Picture a clamping frame that is lowered into water many times a day: from each upright a side member reaches forward and carries the front of the fixture deck. The upright is 45 × 45 mm slotted profile, slot 10, and the member starts at its front face. A bracket with a 90 mm leg lies on top of the member, with M8 slot-nut screws 22.5 and 67.5 mm from that face. A crossbar of the same profile meets its inner side with its middle 312.5 mm ahead, level with it, and brings up to 620 N downward. The crossbar's M12 central bolt has a flat head made for slot 10, tightened with a 6 mm hex key from outside. Nothing may reach further than 360 mm ahead. We need 180 a year.

Slot nuts on top and a slot-headed bolt at the side call for the same 45 × 45 profile with slot 10. In 6063-T6 aluminium, anodised, it also stands the water.

At 355 mm the member passes the crossbar's far side, at 335 mm, by 20 mm, and leaves 5 mm of the permitted reach for an end cap.

The load bends it most at the upright: 620 × 312.5 = 194,000 N·mm. With a section modulus of about 6,750 mm³, that is 29 MPa. The deflection at the crossbar is about 0.6 mm.

The bolt's head lies in the inner slot, where no key could reach it. So a 9 mm hole goes right across the profile at 312.5 mm and lets the hex key in from outside. At that place the bending moment is practically nil, so the hole costs no strength. The profile is sawn and drilled, with no other machining.

The model, in FreeCAD:

```python
"""Rail. It is drawn standing on end: z = 0 lies at the upright's front face, z points ahead, and +x is the outer side, where the key goes in."""

import FreeCAD as App
import Part
from FreeCAD import Vector

SIDES = (-1, 1)
TAP_DRILL = {4: 3.3, 5: 4.2, 8: 6.8, 10: 8.5, 12: 10.2, 14: 12}
P = 45
SLOT, LIP, SLOT_W, SLOT_DEPTH, SLOT_FLOOR = 10.2, 4.5, 20.2, 13.5, 14
PROFILE_R, PROFILE_WALL, PROFILE_CORE = 3, 2.2, TAP_DRILL[12]
KEY_HOLE = 9
FRAME_FRONT = -190
RAIL_L = 355
FRONT_BAR_Y = -502.5

SLOT_SHOULDER = SLOT_DEPTH - (SLOT_W - SLOT_FLOOR) / 2


def profile_section():
    """Corners of the outline, with a slot in the middle of each side."""
    half = [(SLOT / 2, 0), (SLOT / 2, LIP), (SLOT_W / 2, LIP), (SLOT_W / 2, SLOT_SHOULDER), (SLOT_FLOOR / 2, SLOT_DEPTH)]
    slot = [(-u, d) for u, d in half] + half[::-1]
    x = y = P / 2
    return [(-x, -y), *[(u, d - y) for u, d in slot], (x, -y), *[(x - d, u) for u, d in slot],
            (x, y), *[(-u, y - d) for u, d in slot], (-x, y), *[(d - x, -u) for u, d in slot]]


def profile(length):
    points = [Vector(u, v, 0) for u, v in profile_section()]
    bar = Part.Face(Part.makePolygon(points + points[:1])).extrude(Vector(0, 0, length))

    corner_edges = [e for e in bar.Edges
                    if abs(abs(e.CenterOfMass.x) - P / 2) < 1e-6 and abs(abs(e.CenterOfMass.y) - P / 2) < 1e-6]
    bar = bar.makeFillet(PROFILE_R, corner_edges)

    near, far = PROFILE_WALL, (P - SLOT_W) / 2 - PROFILE_WALL
    size = far - near
    middle = P / 2 - (near + far) / 2
    hollows = [Part.makeBox(size, size, length, Vector(a * middle - size / 2, b * middle - size / 2, 0))
               for a in SIDES for b in SIDES]
    core = Part.makeCylinder(PROFILE_CORE / 2, length)
    return bar.cut(hollows + [core])


FRONT_BAR_ALONG = FRAME_FRONT - FRONT_BAR_Y
length = RAIL_L
bar_at = FRONT_BAR_ALONG

bar = profile(length)
key_hole = Part.makeCylinder(KEY_HOLE / 2, P, Vector(P / 2, 0, bar_at), Vector(-1, 0, 0))

result = bar.cut(key_hole)
Part.show(result)
```
